This panel housing holds a live contact pin and receives a latched, swivelling plug at 1500 V DC. Heights run from the panel face, positive toward the plug.

- Panel: 8 mm thick, 35 mm cut-out, M6 tapped holes on a 38 mm square, blind or with sealed screws, 12 mm washers
- Gasket: 52 mm square, 2 mm thick
- Pin, fitted from the rear: 13 mm shank; shoulder at −8.5; circlip seat at −5.4; 2 mm O-ring on 19.2 mm diameter at −12; 23.5 mm barrel from −17 to −61, its seat knurled to 23.9 mm
- Plug nose: 22.5 mm at height 0, 23.2 mm at 33
- Plug seal: 26.8 mm bead on a 23.2 mm seat, at 35
- Plug stop: 36.5; surrounding well 32.6 mm
- Latch tooth: 27.7 to 31.9; reaches 14.6 mm from the axis, withdraws to 16.6
- Pull: 150 N, also at a 112 mm lever
- Creepage to panel: 20 mm
- V-0; 50,000 a year

The part must insulate, seal and carry the latch, so I mould it in PA6-GF30 V0.

A 3 mm web between −5.5 and −8.5 sits between the pin's shoulder and circlip. Behind it a bore of about 22.4 mm squeezes the O-ring by 20%. The sleeve runs back to −29, which gives 21 mm beyond the panel before its three fins add more.

In front, the shroud's bore follows the nose with about 0.17 mm a side. Its mouth opens to 26 mm for the seal bead. The latch groove is 28.6 mm in diameter and runs all round, so the plug can swivel. The ring ahead of it is 32 mm, with a 16° lead-in and a square rear face. Both corners of its 2 mm neck are rounded.

The flange is 56 mm square. A 1.6 mm recess presses the gasket by 20% as the rim meets the panel. Coring thins the flange between its rim and the screw pads; side splits form the groove and fins.

CAD program (build123d, mm):

```python
"""Receptacle."""

from math import radians, tan
from build123d import *

DRAFT = 0.6
PLAY = 0.2  # across, round the gasket and the pin's shank
RAMP = 16  # lead-in of the latch, on ring and tooth alike
FLANGE, FLANGE_T, FLANGE_R = 56, 8.5, 5
HOLE_PITCH, HOLE_D = 38, 6.6  # ISO 273 clearance for M6
FLANGE_RIM, FLANGE_FLOOR, SCREW_PAD, SCREW_LAND = 3, 5.6, 14, 11.5  # the pads take ISO 7089 M6 washers, at 1 N m
COLLAR_D, COLLAR_L = 34, 5.3
SLEEVE_D, SLEEVE_L = 29.6, 29
FIN_D, FIN_W, FIN_FIRST, FIN_PITCH, FINS = 33.4, 2.2, 10, 5.8, 3
SHROUD_D, SHROUD_TOP = 32, 36.5
RING_L, GROOVE_D, GROOVE_W = 4.4, 28.6, 4.8
LATCH_LAND = 0.8  # what the ramp leaves of ring and tooth
STIFFENER_W, STIFFENER_H, STIFFENER_TOP, STIFFENERS = 1.4, 1.4, 18, 4
SHROUD_BORE, MOUTH_D, MOUTH_L, NECK_R = 23.5, 26, 2.8, 0.4
WEB_FRONT, WEB_BACK = -5.5, -8.5
SEAL_BORE, SEAL_END, GRIP_BORE, GRIP_END = 22.4, -17, 23.4, -22.5
GASKET = 52
GASKET_R = 3.5
RECESS = 1.6
BEAD_D, RELIEF = 40, 1.2
BARREL_D = 23.5
ROOT_D = 13
SLOPE = tan(radians(DRAFT))


def turned(*corners):
    """A solid of revolution about z, from (diameter, z) corners."""
    with BuildPart() as body:
        with BuildSketch(Plane.XZ):
            Polygon(*[(d / 2, z) for d, z in corners], align=None)
        revolve(axis=Axis.Z)
    return body.part


ring, mouth = SHROUD_TOP - RING_L, SHROUD_TOP - MOUTH_L
root_d = SHROUD_D + 2 * SLOPE * (ring - GROOVE_W - FLANGE_FLOOR)
tip_d = SHROUD_D - 2 * (RING_L - LATCH_LAND) * tan(radians(RAMP))
floor_d = SHROUD_BORE - 2 * SLOPE * (mouth - WEB_FRONT)
with BuildPart() as housing:
    with BuildSketch():
        RectangleRounded(FLANGE, FLANGE, FLANGE_R)
    extrude(amount=FLANGE_T, taper=DRAFT)
    fillet(housing.edges().group_by(Axis.Z)[-1], 0.5)
    with BuildSketch():
        RectangleRounded(GASKET + PLAY, GASKET + PLAY, GASKET_R)
    extrude(amount=RECESS, mode=Mode.SUBTRACT)
    # Lands round the collar and the screws squeeze the gasket, which bulges into the relief between them
    with BuildSketch(Plane.XY.offset(RECESS)):
        RectangleRounded(GASKET + PLAY, GASKET + PLAY, GASKET_R)
        Circle(BEAD_D / 2, mode=Mode.SUBTRACT)
        with GridLocations(HOLE_PITCH, HOLE_PITCH, 2, 2):
            Circle(SCREW_LAND / 2, mode=Mode.SUBTRACT)
    extrude(amount=RELIEF, taper=2, mode=Mode.SUBTRACT)
    with BuildSketch(Plane.XY.offset(RECESS + RELIEF)):
        with GridLocations(HOLE_PITCH, HOLE_PITCH, 2, 2):
            Circle(HOLE_D / 2)
    extrude(amount=FLANGE_T, both=True, taper=-DRAFT, mode=Mode.SUBTRACT)
    # The flange is cored between its rim and its screw pads
    with BuildSketch(Plane.XY.offset(FLANGE_T)) as coring:
        Rectangle(FLANGE - 2 * FLANGE_RIM, FLANGE - 2 * FLANGE_RIM)
        with GridLocations(HOLE_PITCH + SCREW_PAD, HOLE_PITCH + SCREW_PAD, 2, 2):
            RectangleRounded(2 * SCREW_PAD, 2 * SCREW_PAD, SCREW_PAD / 2, mode=Mode.SUBTRACT)
        fillet(coring.vertices().filter_by(lambda v: Vector(v).length > FLANGE / 2 - FLANGE_RIM), 1.5)
    extrude(amount=FLANGE_FLOOR - FLANGE_T, taper=2, mode=Mode.SUBTRACT)
    # Rear sleeve with its creepage fins
    add(turned((0, RECESS), (COLLAR_D, RECESS), (COLLAR_D - 0.2, 0.4 - COLLAR_L), (COLLAR_D - 1, -COLLAR_L),
               (SLEEVE_D, -COLLAR_L - 0.1), (SLEEVE_D, 0.4 - SLEEVE_L), (SLEEVE_D - 0.8, -SLEEVE_L), (0, -SLEEVE_L)))
    with BuildSketch(Plane.XZ) as fins:
        with Locations(*[(SLEEVE_D / 2, -FIN_FIRST - k * FIN_PITCH) for k in range(FINS)]):
            Trapezoid(FIN_W, (FIN_D - SLEEVE_D) / 2, 87, rotation=-90, align=(Align.CENTER, Align.MIN))
        fillet(fins.vertices().group_by(Axis.X)[-1], 0.5)
    revolve(axis=Axis.Z)
    # Shroud with the latch groove, and its four stiffeners
    add(turned((0, FLANGE_FLOOR), (root_d + 1, FLANGE_FLOOR), (root_d, FLANGE_FLOOR + 0.5), (SHROUD_D, ring - GROOVE_W),
               (GROOVE_D, ring - GROOVE_W + 0.1), (GROOVE_D, ring), (SHROUD_D, ring),
               (SHROUD_D, ring + LATCH_LAND), (tip_d, SHROUD_TOP), (0, SHROUD_TOP)))
    with BuildSketch(Plane.XY.offset(FLANGE_FLOOR)):
        with PolarLocations(SHROUD_D / 2, STIFFENERS):
            Rectangle(2 * STIFFENER_H, STIFFENER_W)
    extrude(amount=STIFFENER_TOP - FLANGE_FLOOR, taper=DRAFT)
    # Bores for the plug's nose and for the pin
    add(turned((0, SHROUD_TOP), (MOUTH_D + 1, SHROUD_TOP), (MOUTH_D, SHROUD_TOP - 0.7), (MOUTH_D, mouth), (SHROUD_BORE, mouth),
               (floor_d, WEB_FRONT), (ROOT_D + PLAY, WEB_FRONT), (ROOT_D + PLAY, WEB_BACK + 0.5), (ROOT_D + 1.2, WEB_BACK),
               (SEAL_BORE - 0.12, WEB_BACK), (SEAL_BORE + 0.1, SEAL_END + 1.5), (GRIP_BORE, SEAL_END + 0.3), (GRIP_BORE, GRIP_END),
               (BARREL_D + 0.8, -SLEEVE_L), (0, -SLEEVE_L)), mode=Mode.SUBTRACT)
    # Both corners of the neck that carries the latch ring are rounded
    neck = housing.edges().filter_by(GeomType.CIRCLE).filter_by_position(Axis.Z, ring - 0.1, mouth + 0.1)
    fillet(neck.filter_by(lambda e: round(2 * e.radius, 2) in (GROOVE_D, MOUTH_D)), NECK_R)

result = housing.part
```
